Datum: the shaft's lower end; heights along its axis in mm.
- Job: carries torque in a cleaning robot from a gear up to a belt pulley and down to a pinion.
- Pinion at the foot: blind bore 1.94, 3.4 deep.
- Lower bearing: a turning sleeve from 3.65 to 18.0, its bore 2.15 at the foot and 2.4 at the top. The fixed boss round it ends at 18.05, where its bore is 4.02.
- Gear: 2.44 bore, 3.9 long, from 19.0 to 22.9, with a recess 4.16 across and 0.7 deep beneath. It is pressed on from above.
- Upper bearing: 2.15 bore, from 23.15 to 28.3.
- Pulley: blind bore 1.94, 3.4 deep, starting at 28.8.
- 310 rpm; 10 mN m running, 39 mN m stalled. Greased, some damp.
- Hand presses only, no gauges.
- 200,000 a year.

Two bearings of 2.15 ask for 2 mm journals. At stall a 2 mm section sees 16 × 39 / (π × 2³) = 25 MPa, which soft steel carries easily.

The gear must slide over the upper journal and still grip, so its seat is thicker, 2.5. A collar 4 across and 0.7 thick stands below the seat, from 18.3 to 19.0. It gives the press a stop. The fixed boss's 4.02 bore would let it through, so it is the gear's underside, level with the collar's, that runs 0.25 above the boss and keeps the shaft up. The seat's last 0.5 tapers and leads the gear on.

Turning this from 4 mm bar would cut away most of the steel. Cold heading upsets collar and seat from wire in seconds, which pays at 200,000 a year. C10C is soft enough to head, and nickel keeps rust off.

The shaft is 32.2 long, so both ends meet the floors of their blind hubs. Short knurls are rolled under the three pressed pieces, and the ends are chamfered by 0.2. Each knurl is 2.4 long and stays at least 0.5 inside its hub, clear of the bearings.

The knurls at the ends have to pass through the 2.15 bearings. A full knurl of 0.5 pitch would raise 2 mm to 2.25 and jam, so these are rolled shallow, with 20 grooves and crests of 2.07 ± 0.03, nickel included. At 2.1 they pass with 0.05 to spare; at 2.04 they still bite 0.05 a side into the 1.94 bores. The seat's knurl passes no bearing, and has crests of 2.57 for the gear's 2.44 bore. The grooves leave a core of 1.86 at the ends, which at stall sees 16 × 39 / (π × 1.86³) = 31 MPa, still little for soft steel.

CAD program (build123d, mm):

```python
"""Drive shaft."""

from build123d import *

ADD = Mode.ADD
SHAFT_D = 2
SEAT_D = 2.5
COLLAR_D = 4
COLLAR_T = 0.7
KNURL_L, KNURL_IN, KNURL_RISE, KNURL_DEEP = 2.4, 0.5, 0.035, 0.07  # length, distance inside the hub, crests above and grooves below the surface; the end crests pass through bearings of 2.15
OUTPUT_Z = 32.4
OUTPUT_HUB = 5.6
OUTPUT_DISH = 1
COLLAR_Z = OUTPUT_Z + OUTPUT_DISH
BELT_Z = 45.6
PULLEY_T = 3.4
PULLEY_Z = BELT_Z - PULLEY_T / 2
SHAFT_TOP, DRIVE_SHAFT_Z, SECOND_SHAFT_Z = PULLEY_Z + PULLEY_T, 15.1, 27.4


def outline(corners):
    """A polygon of (x, y) or (x, y, radius) corners."""
    with BuildSketch() as sketch:
        with BuildLine():
            Polyline(*[c[:2] for c in corners], close=True)
        make_face()
        for x, y, *radius in corners:
            if radius:
                fillet(sketch.vertices().sort_by_distance((x, y, 0))[0], radius[0])
    return sketch.sketch


def repeat(solid, at, mode):
    """Adds or cuts a feature at one place, or at each of a list of places."""
    with Locations(*(at if isinstance(at, list) else [at])):
        return add(solid, mode=mode)


def spin(corners, at=(0, 0), mode=ADD):
    """Revolves an outline of (r, z) about an upright axis."""
    return repeat(revolve(Plane.XZ * outline(corners), Axis.Z, mode=Mode.PRIVATE), at, mode)


def shaft_profile(length, collar, hub):
    """Half the section of a headed shaft: a journal up to the collar, a seat for a hub so long, and a journal again."""
    r, seat = SHAFT_D / 2, collar + COLLAR_T
    return [(0, 0), (r - 0.2, 0), (r, 0.2), (r, collar), (COLLAR_D / 2, collar), (COLLAR_D / 2, seat), (SEAT_D / 2, seat), (SEAT_D / 2, seat + hub - 0.5), (r, seat + hub),
            (r, length - 0.2), (r - 0.2, length), (0, length)]


def knurl(start, d):
    """Rolls a straight knurl into a surface of diameter d; the steel from its grooves raises its crests."""
    crest, floor, end = d / 2 + KNURL_RISE, d / 2 - KNURL_DEEP, start + KNURL_L
    spin([(0, start), (crest, start), (crest, end), (0, end)])
    groove = extrude(Plane.XY.offset(start) * outline([(floor, 0), (floor + 0.15, -0.15), (floor + 0.15, 0.15)]), KNURL_L, dir=(0, 0, 1), mode=Mode.PRIVATE)
    with PolarLocations(0, round(10 * d)):
        add(groove, mode=Mode.SUBTRACT)


def make_headed_shaft(length, collar, hub, knurls):
    with BuildPart() as shaft:
        spin(shaft_profile(length, collar, hub))
        for start, d in knurls:
            knurl(start, d)
    return shaft.part


DRIVE_SHAFT, SECOND_SHAFT = ((SHAFT_TOP - foot, COLLAR_Z - foot, OUTPUT_HUB - OUTPUT_DISH - COLLAR_T) for foot in (DRIVE_SHAFT_Z, SECOND_SHAFT_Z))

KNURLS = [(KNURL_IN, SHAFT_D), (DRIVE_SHAFT[1] + COLLAR_T + KNURL_IN, SEAT_D), (DRIVE_SHAFT[0] - KNURL_IN - KNURL_L, SHAFT_D)]  # under pinion, gear and pulley

result = make_headed_shaft(*DRIVE_SHAFT, KNURLS)
```
